A two-pole DC motor needs a body that joins its two end castings, holds its magnets and returns their flux. Measure from the rear end face.

- The end castings stand 121 mm apart. Each enters the part with a spigot 73.94 mm across and 4 mm long.
- A pin 2 mm thick stands 1.3 mm out of the rear spigot, 1.9 mm from the end. It must fix the angle.
- Four ferrite arcs, outer radius 35.9 mm and 49 long, are bonded in two pairs from 10 to 108 mm.
- Flux is 2.16 mWb a pole, half of it each way round.
- Two tie bolts clamp the ends; peak torque is 6 N m.
- Outside, it must clear screw heads 9 mm across on a 98.5 mm circle.
- It is visible and stands in dry, dusty air. Yearly need: 2,000.

Flux decides the material and the wall. Mild steel, 83 mm outside and 72 inside, gives 5.5 mm. Over the magnets' 98 mm, 1.08 mWb makes 2.0 T, less what the ends take over, so a thinner wall would cost torque. The outside still clears the screw heads by 3.2 mm.

I start from drawn seamless tube and turn it, since only the inside and the ends need accuracy. Both ends get a 74 mm register, 4.5 deep, for the spigots. The magnet seat is bored true to them, with 0.1 mm for glue. The bore stays at 69 mm up to a ledge 10 mm from the rear, and the magnets stand on that ledge, so their place along the shaft needs no gauge.

A notch 2.3 mm wide and 3.4 long takes the pin. Black wrinkle powder protects the outside.

The part in CadQuery (millimetres):

```python
"""Field tube. Its rear end is at z = 0."""

import cadquery as cq

LEAD_IN = 0.5
FLANGE_L = 14
TUBE_D, TUBE_L, TUBE_EDGE = 83, 121, 0.4
TUBE_BORE, LEDGE_BORE = 72, 69  # the magnets' seat is bored true to the registers, down to a ledge that they stand on
REGISTER_D, REGISTER_L = 74, 4.5
NOTCH_W, NOTCH_R, NOTCH_L = 2.3, 38.8, 3.4
MAGNET_L = 49
TUBE_REAR_S = -FLANGE_L - TUBE_L
FRONT_BEARING_S = -FLANGE_L
COLLAR_L = 20
SHEET_T = 0.5
SHEETS = 168
CORE_L = SHEETS * SHEET_T
CORE_FRONT_S = FRONT_BEARING_S - COLLAR_L
MAGNET_S = CORE_FRONT_S - CORE_L / 2
LEDGE_H = MAGNET_S - MAGNET_L - TUBE_REAR_S


def half_section(points):
    """(radius, height) points, to revolve about Z."""
    return cq.Workplane("XZ").polyline(points).close()


outer, register, bore, ledge, edge = TUBE_D / 2, REGISTER_D / 2, TUBE_BORE / 2, LEDGE_BORE / 2, TUBE_EDGE
end = [(register, REGISTER_L), (register, edge), (register + edge, 0), (outer - edge, 0), (outer, edge)]
seat = [(bore + LEAD_IN, TUBE_L - REGISTER_L), (bore, TUBE_L - REGISTER_L - LEAD_IN), (bore, LEDGE_H), (ledge, LEDGE_H), (ledge, REGISTER_L)]
tube = half_section(end + [(r, TUBE_L - z) for r, z in reversed(end)] + seat).revolve(360, (0, 0, 0), (0, 1, 0))
notch = (
    cq.Workplane("XY")
    .box(REGISTER_L, NOTCH_W, NOTCH_L, centered=(True, True, False))
    .edges("|Z")
    .fillet(NOTCH_W / 2 - 0.05)
    .translate((NOTCH_R - REGISTER_L / 2, 0, 0))
)

result = tube.cut(notch)
```
